Users of a pipetting instrument take out its liquid head without tools, and one hand-turned part locks it. It must press a 5 mm thick aluminium strap inward with about 500 N when turned by fingers with 0.5 N m. Measured from the strap's outer face, an M4 thread in an aluminium bar begins 6 mm further in and is 10.5 mm deep, behind a 4.5 mm hole in the strap. Outside the strap hangs a plastic door, whose outer face lies 4.6 mm out and whose hole is 10.6 mm wide; the door must stay free of the clamping force. The part comes right out at each head change and gets wiped with ethanol. 400 a year.

I turn this in one piece from stainless 303, which resists ethanol and machines well; stud and bearing face come from the same set-up and so run square.

The M4 stud is 14 mm long. After 6 mm of strap and gap, 8 mm remain in the aluminium, twice the diameter. A relief groove of 3 mm lets the shoulder seat fully; 500 N on its 7.1 mm² give 70 MPa.

A neck, 10 mm across and 9 mm long, passes through the door with 0.3 mm all round and bears on the strap. It holds the head of the knob 4.4 mm clear of the door, so no clamping force reaches the plastic.

The head is 19 mm across and 14 mm long. At 0.5 N m, thumb and finger must each drag its rim round with 0.5 / 0.019 = 26.3 N. On a smooth rim only friction would carry this: at 0.3, for a damp or gloved hand, each would have to press with 26.3 / 0.3 = 88 N, while many hands pinch with 50 to 70 N and so would reach only 0.3 to 0.4 N m. The rim therefore has a straight knurl: 60 grooves at 1 mm pitch, 0.4 mm deep, with flanks at 45° and lands of 0.2 mm between them. At the same friction a flank holds (1 + 0.3) / (1 - 0.3) = 1.9 times what presses on it, and a land 0.3 times. A pinch of 50 N needs 26.3 / 50 = 0.53 times, which it has once a sixth of it bears on the flanks: 1.9 / 6 + 0.3 x 5 / 6 = 0.57. Its edges are chamfered, and the grooves run out there, so that a wipe along them clears them.

CAD program (build123d, mm):

```python
"""Knob. The face that bears on the strap's outer face lies on z = 0; the stud points to -z, into the bar."""

from build123d import *

KNOB_D = 19
KNOB_X = (83, 97)
KNOB_NECK_D = 10
KNURL_TEETH, KNURL_DEPTH = 60, 0.4  # a pitch of 1 mm round the rim
SLIDEWAY_X = (-70, 68)
CLAMP_T = 5
CLAMP_GAP = 1
KNOB_SEAT, KNOB_STUD = SLIDEWAY_X[1] + CLAMP_GAP + CLAMP_T, (4, 14)
RELIEF_W, RELIEF_D = 1.5, {4: 3, 6: 4.6, 10: 8.5}  # the groove at the end of a turned thread


def outline(corners):
    """A polygon; a third number rounds that corner."""
    points = [corner[:2] for corner in corners]
    if sum(a[0] * b[1] - a[1] * b[0] for a, b in zip(points, points[1:] + points[:1])) < 0:
        points.reverse()
    with BuildSketch() as sketch:
        Polygon(*points, align=None)
        for u, v, radius in (corner for corner in corners if len(corner) == 3 and corner[2]):
            fillet(sketch.vertices().sort_by_distance((u, v, 0))[0], radius)
    return sketch.sketch


def turned(profile, mode=Mode.ADD):
    """Revolves corners (radius, z) about the z axis."""
    revolve(Plane.XZ * outline(profile), Axis.Z, mode=mode)


def threaded_end(d, length):
    """Corners of a stud below z = 0, with its chamfer and its relief groove."""
    r, root = d / 2, RELIEF_D[d] / 2
    return [(0, -length), (root, -length), (r, r - root - length), (r, -RELIEF_W), (root, -RELIEF_W), (root, 0)]


r, neck, (low, high) = KNOB_D / 2, KNOB_NECK_D / 2, (x - KNOB_SEAT for x in KNOB_X)
with BuildPart() as knob:
    turned([*threaded_end(*KNOB_STUD), (neck, 0), (neck, low), (r - 0.6, low), (r, low + 0.6), (r, high - 0.8), (r - 0.8, high), (0, high)])
    with BuildSketch(Plane.XY.offset(low)):  # the knurl's grooves, at 90 degrees; they run out in the chamfers
        with PolarLocations(r, KNURL_TEETH, 180 / KNURL_TEETH):
            Polygon((-KNURL_DEPTH, 0), (0.05, -KNURL_DEPTH - 0.05), (0.05, KNURL_DEPTH + 0.05), align=None)
    extrude(amount=high - low, mode=Mode.SUBTRACT)

result = knob.part
```
